Fine steel needles hang through a clear polycarbonate lid into the wells of a culture plate. The lid is only 1.6 mm thick and its holes are loose, so a separate piece on top has to guide and hold four needles for each pair of wells.

Use the midpoint between the lid's two locating pegs as datum. The pegs stand at (±22, 0), 2 mm across and 1.6 mm high. Needles, 1.2 mm outside, pass at (±11.3, +2) and (±33.5, -2). They are put in from above and glued at a set height. The outer pair bends over with its bend starting 2 mm above the lid.

Users look at the cells through the lid, so block as little light as possible. Loads are only the pull of soft tubes. Conditions are 37 °C and damp. Three go on each lid, 600 a year.

Everything sits on or near one line, so a narrow strip is enough: 75 x 9 mm, centred on the pegs. The needle holes lie 2 mm to either side of that line, which leaves at least 1.5 mm of material beside each, countersink included.

The strip is 2 mm thick, the full height available below the outer needles' bends, because a longer hole holds a needle straighter. Holes of 1.35 mm give a 1.2 mm needle 0.15 mm of play for the glue, and a small countersink leads it in from above. The peg holes are 2.1 mm, and the pegs end below the top face.

Clear polycarbonate lets light through and matches the lid, so the two grow alike at 37 °C.

The outline is milled from sheet, since a laser chars and yellows polycarbonate. The holes are drilled together in one jig, since their places decide where the needles hang.

The model, in CadQuery:

```python
"""Cross bar. The origin is the middle of its pair of wells, on the lid's top; the midpoint between the pegs lies at y = -1.5."""

import cadquery as cq

BAR_L, BAR_W, BAR_T, BAR_Y, BAR_R = 75, 9, 2, -1.5, 1.5
BAR_PEGS = [(-22, BAR_Y), (22, BAR_Y)]
PEG_HOLE = 2.1
NEEDLE_HOLE = 1.35
NEEDLE_SINK = 1.9
DRAIN_AT, FILL_AT = (11.3, 0.5), (33.5, -3.5)  # from the middle of each pair of wells
BAR_HOLES = [(side * x, y) for side in (-1, 1) for x, y in (DRAIN_AT, FILL_AT)]

result = (
    cq.Workplane("XY", origin=(0, BAR_Y, 0))
    .box(BAR_L, BAR_W, BAR_T, centered=(True, True, False))
    .edges("|Z")
    .fillet(BAR_R)
    .faces(">Z")
    .workplane(origin=(0, 0, 0))
    .pushPoints(BAR_HOLES)
    .cskHole(NEEDLE_HOLE, NEEDLE_SINK, 90)
    .faces(">Z")
    .workplane(origin=(0, 0, 0))
    .pushPoints(BAR_PEGS)
    .hole(PEG_HOLE)
)
```
